This foot joins an upright tube, which carries a stop button and a camera, to a robot's metal deck.

Datum: the tube's axis and the metal deck's upper face.
- Tube: 20 mm outside, 17 mm inside, lower end at z 5. It must be removable and stand without play.
- Deck: 6 mm thick, with four M4 threads in a 34 mm square and a 10.6 mm hole on the axis.
- Two 2.5 mm leads pass from the tube through that hole and must not touch its metal edge. Against the deck's lower face stands a plastic pipe, 13 mm outside with a 7 mm way, which takes them on.
- A 2 mm plastic sheet covers the deck, with a 44 mm square opening. On it lies a foam frame, 3 mm thick and 51 mm square outside, to be squeezed to about 2 mm against spills.
- Load: 50 N sideways, 738 mm up.
- 50 a year.

A 43 mm square sole passes through the opening and stands on metal, so the screws never squeeze the plastic sheet. A 51 mm rim, 4.1 mm above the deck, presses the foam to 2.1 mm and holds the sheet down.

The shove gives 50 x 738 = 36.9 N m at the deck. Tipping about the sole's edge, it pulls the two far screws with 36.9 / (2 x 0.0385) = 480 N each. A cone round the column's root brings the stress below the slit to about 11 MPa, which PA12 bears. Above the slit's foot the column is two halves. The tube leans on its mouth with 50 x 733 / 42 = 873 N, which makes 22 N m where the cone runs out, 25 mm lower. In a shove across the slit each half takes 11 N m on a section modulus of 355 mm3, so about 31 MPa. Printed PA12 breaks near 48 MPa, so it bears the shove, but this is the foot's weak spot.

The 30 mm column is slit on both sides, and two M3 bolts with trapped nuts draw it onto the tube. Inside, the tube's end sits on a cone that centres it without play. A 10 mm bush below lines the deck's hole, with a 7 mm way for the leads. Bore, cone, traps and rim come out of one print, with the bore upright. The bore's play of 0.05 mm a side is less than a print holds, so a tight one is eased with emery cloth until the tube slides in.

The model, in build123d:

```python
"""Mast foot, for the upright tube. Heights are counted from 14 mm below the deck's upper face."""

import functools
import math
from build123d import *

DECK_Z, DECK_T, TOP_T = 8, 6, 2
DECK_TOP = DECK_Z + DECK_T
FIT, LEAD = 0.15, 0.5                       # play a side on printed seats; lead-in chamfer
CLEAR = {2.2: 2.6, 3: 3.4, 4: 4.5, 5: 5.5}  # clearance holes
HEAD_BORE = {2.2: 4.8, 3: 6.2, 4: 8, 5: 10}
WASHER_D = {3: 7, 4: 9}
M3_NUT = (5.5, 2.4)                         # ISO 4032: across flats, height
STOP_WAY = 7
STOP_BUSH = 10
MAST_Y = -130
MAST_D = 20
MAST_WALL = 1.5
FOOT_D, FOOT_TOP, FOOT_PLATE, FOOT_SOLE, FOOT_T, FOOT_HOLES, FOOT_FLOOR, FOOT_BOLT_Z = 30, 61, 51, 43, 7, 34, 5, 53
SEAL_T, SEAL_SQUEEZE = 3, 0.9               # closed-cell foam under the foot's rim, on the plastic sheet
MAST_PLAY, MAST_SLIT, MAST_SLIT_Z, MAST_BOLT_X, MAST_EAR = 0.05, 1.5, 30, 13.5, (18, 14, 16)
LOW, HIGH = (Align.CENTER, Align.CENTER, Align.MIN), (Align.CENTER, Align.CENTER, Align.MAX)
Y = Vector(0, 1, 0)


def spot(origin, out, across=None):
    """A place whose z points out of a face."""
    return Location(Plane(origin, x_dir=across, z_dir=out))


def grid_of(at, a, b):
    return [at * Pos(i * a / 2, j * b / 2, 0) for i in (-1, 1) for j in (-1, 1)]


def sunk_by(places, depth):
    return [p * Pos(0, 0, -depth) for p in places]


def flipped(places):
    return [p * Rot(180, 0, 0) for p in places]


def block(x0, x1, y0, y1, z0, z1, mode=Mode.ADD):
    with Locations((min(x0, x1), min(y0, y1), min(z0, z1))):
        Box(abs(x1 - x0), abs(y1 - y0), abs(z1 - z0), align=Align.MIN, mode=mode)


def posts(places, d, height, lead=0):
    """Round bosses that stand on the places."""
    with Locations(*places):
        Cylinder(d / 2, height - lead, align=LOW)
    if lead:
        with Locations(*sunk_by(places, lead - height)):
            Cone(d / 2, d / 2 - lead, lead, align=LOW)


def holes(places, d, depth, lead=0):
    with Locations(*places):
        Cylinder(d / 2, depth, align=HIGH, mode=Mode.SUBTRACT)
        if lead:
            Cone(d / 2, d / 2 + lead, lead, align=HIGH, mode=Mode.SUBTRACT)


def bored_holes(places, size, grip, above, washer=False):
    """Clearance holes under screw heads or their washers, counterbored above them."""
    holes(places, CLEAR[size], grip)
    holes(sunk_by(places, -above), WASHER_D[size] + 0.6 if washer else HEAD_BORE[size], above)


def nut_pockets(places, flats, depth):
    for p in places:
        with BuildSketch(Plane(p)) as pocket:
            RegularPolygon(flats / 2, 6, major_radius=False)
        extrude(pocket.sketch, -depth, mode=Mode.SUBTRACT)


FOOT_SCREWS = grid_of(Pos(0, MAST_Y, DECK_TOP + FOOT_T), FOOT_HOLES, FOOT_HOLES)
MAST_Z = DECK_TOP + FOOT_FLOOR
FOOT_BOLTS = [(k * MAST_BOLT_X, FOOT_BOLT_Z) for k in (-1, 1)]


def mast_bolts(bolts, way):
    return [spot((x, way * MAST_EAR[1] / 2, z), way * Y) for x, z in bolts]


def mast_clamp(z0, z1, slit_z, bolts):
    """The bore for the mast, and at each bolt an ear with a trap for its nut, and a slit that the bolt draws shut."""
    reach, thick, high = MAST_EAR
    for x, z in bolts:
        block(0, math.copysign(reach, x), -thick / 2, thick / 2, z - high / 2, z + high / 2)
    holes([Pos(0, 0, z1)], MAST_D + 2 * MAST_PLAY, z1 - z0, LEAD)
    bored_holes(mast_bolts(bolts, -1), 3, thick, FOOT_D / 2, washer=True)
    nut_pockets(sunk_by(mast_bolts(bolts, 1), -FOOT_D / 2), M3_NUT[0] + 2 * FIT, FOOT_D / 2 + M3_NUT[1])
    for x, _ in bolts:
        block(0, math.copysign(FOOT_D, x), -MAST_SLIT / 2, MAST_SLIT / 2, slit_z, z1, Mode.SUBTRACT)


@functools.cache
def make_mast_foot():
    with BuildPart() as p:
        with BuildSketch(Plane.XY.offset(DECK_TOP)):
            RectangleRounded(FOOT_SOLE, FOOT_SOLE, 3)
        extrude(amount=FOOT_T)
        with BuildSketch(Plane.XY.offset(DECK_TOP + FOOT_T)):                            # its rim presses the foam onto the plastic sheet
            RectangleRounded(FOOT_PLATE, FOOT_PLATE, 7)
        extrude(amount=TOP_T + SEAL_T - SEAL_SQUEEZE - FOOT_T)
        chamfer(p.faces().sort_by(Axis.Z)[-1].edges(), 1.5)
        posts([Pos(0, 0, DECK_TOP)], FOOT_D, FOOT_TOP - DECK_TOP, 1.5)
        with Locations((0, 0, DECK_TOP + FOOT_T)):
            Cone(FOOT_D / 2 + 4.5, FOOT_D / 2 - 1, 18, align=LOW)
        mast_clamp(MAST_Z - 1.5, FOOT_TOP, MAST_SLIT_Z, FOOT_BOLTS)
        bore = MAST_D / 2 - MAST_WALL
        with Locations((0, 0, MAST_Z - 1.5)):                                            # the mast's end sits on this cone, without play
            Cone(bore + 0.75, bore - 1.5, 4.5, align=LOW)
        holes([Pos(0, -MAST_Y, 0) * s for s in FOOT_SCREWS], CLEAR[4], FOOT_T)
        posts(flipped([Pos(0, 0, DECK_TOP)]), STOP_BUSH, DECK_T - 2 * FIT, LEAD)         # it lines the deck's hole for the stop button's leads
        holes(flipped([Pos(0, 0, DECK_Z)]), STOP_WAY, FOOT_TOP - DECK_Z)
    return p.part


result = make_mast_foot()
```
